A magnetic ring tells a robot joint's controller how its motor shaft stands. This part carries the ring on the shaft's end. Heights are from the face of the fixed end shield.

- Shaft end: 38.94 mm across, ending at 4.5. A bearing of 32 mm outside diameter sits in it, flush with the end; its outer ring turns with the shaft and should not creep out.
- Magnetic ring: bore 50 mm, outside 64.5 mm, 5 mm thick. Its top must lie at 8.7, just under a reader, and it must run true.
- Inside it a second ring, 44.5 mm across, turns separately with its underside at 6.2; its neck, 26.8 mm across, comes up through the middle.
- The end shield does not turn and must not be touched.
- Up to 2525 rpm; parts may be bonded.
- 900 a year.

What counts is that the magnetic ring runs true to the shaft, so bore and ring seat are turned in one clamping, from 6061-T6 bar, and the hub is parted off. Aluminium is light and doesn't disturb the magnetic tracks.

The 39 mm bore leaves a thin gap for adhesive on the shaft. A flange 56 mm across, from 0.5 to 3.7, clears the end shield by half a millimetre and puts the 5 mm ring's top at 8.7. Above it a pilot of 49.98 mm centres the ring with 0.02 mm of play.

At the top, a lip 1 mm thick rests on the shaft's end, which sets the hub's height without a gauge. The lip reaches in to 30.5 mm, so it covers the edge of the bearing's outer ring and keeps it in, yet clears the 26.8 mm neck. The hub ends at 5.5, 0.7 mm under the second ring.

The model, in FreeCAD:

```python
"""Arm encoder hub."""

import FreeCAD as App
import Part
from FreeCAD import Vector

CLOSE = 0.02  # play of the fine-turned pilots (H6/g5) and bearing seats that centre a wave generator or an encoder
STANDOFF_H = 10
READER_H, AIR_GAP = 0.9, 0.4
SHAFT_END, RING_TOP = 4.5, STANDOFF_H - READER_H - AIR_GAP  # above the end shield
MOTOR_RING_T = 5

bearing = ("6808", 40, 52)  # name, bore, outside
tube_bearing = ("6705", 25, 32)  # name, bore, outside
inside = 50  # of the motor's encoder ring
hub_seat = bearing[1] - 1


def corners(profile):
    """A turned profile of (r, z) and (r, z, chamfer), as points."""
    flat = [Vector(p[0], 0, p[1]) for p in profile]
    out = []
    for k, (p, here) in enumerate(zip(profile, flat)):
        if len(p) == 2:
            out.append(here)
        else:
            out += [here + (near - here).normalize() * p[2] for near in (flat[k - 1], flat[(k + 1) % len(flat)])]
    return out


bore, lip, pilot = hub_seat / 2, tube_bearing[2] / 2 - 0.75, (inside - CLOSE) / 2
seat, top = RING_TOP - MOTOR_RING_T, SHAFT_END + 1
profile = [(bore, 0.5, 0.3), (pilot + 3, 0.5, 0.3), (pilot + 3, seat), (pilot, seat), (pilot, top, 0.3), (lip, top), (lip, SHAFT_END), (bore, SHAFT_END)]

points = corners(profile)
half_section = Part.Face(Part.makePolygon(points + points[:1]))

result = half_section.revolve(Vector(0, 0, 0), Vector(0, 0, 1), 360)
Part.show(result)
```
